Each roller of a cable reel turns on two sealed ball bearings in one open bore. The keeper closes that bore, so that the roller can't slide off its bearings, and spins with the roller.

- Roller's end face: flat, 96 mm across, with four M3 threads on a 30 mm radius, 90 degrees apart.
- Bearing flush with that face: 37 mm outside. Its outer ring reaches in to 29.3 mm; the inner ring, 28.8 mm across, stands still on a 25 mm shaft and must not be touched.
- Side push of a hand-turned drum.
- Wet with salt water.
- 48 a year.

A flat ring is enough, laser cut from 2 mm stainless steel 304 and tumbled to take off the edges. Steel this thin is stiff enough for a hand-turned drum, and it stands only 2 mm proud of the roller.

The 31 mm bore decides whether it works. It covers 3 mm of the bearing's outer ring all round and stays 1.1 mm clear of the inner ring, so the seal and the still shaft run free.

Four 3.4 mm holes match the roller's threads. The outside is 78 mm, which leaves 7.3 mm of metal beyond each hole and stays inside the roller's rim.

The part in FreeCAD (millimetres):

```python
"""Roller keeper."""

import math
import FreeCAD as App
import Part
from FreeCAD import Vector

KEEPER_D = 78
KEEPER_THICK = 2
KEEPER_SCREW_R = 30
ROLLER_LIP = (31, 4)
CLEARANCE = {2.5: 2.9, 3: 3.4, 4: 4.5, 5: 5.5, 8: 9}


def polar(r, angle):
    return r * math.cos(math.radians(angle)), r * math.sin(math.radians(angle))


def circle_of(r, count, start=0):
    return [polar(r, start + 360 * k / count) for k in range(count)]


KEEPER_SPOTS = circle_of(KEEPER_SCREW_R, 4, 45)

keeper = Part.makeCylinder(KEEPER_D / 2, KEEPER_THICK)
keeper = keeper.cut(Part.makeCylinder(ROLLER_LIP[0] / 2, KEEPER_THICK))
for x, y in KEEPER_SPOTS:
    keeper = keeper.cut(Part.makeCylinder(CLEARANCE[3] / 2, KEEPER_THICK, Vector(x, y, 0)))

result = keeper
Part.show(result)
```
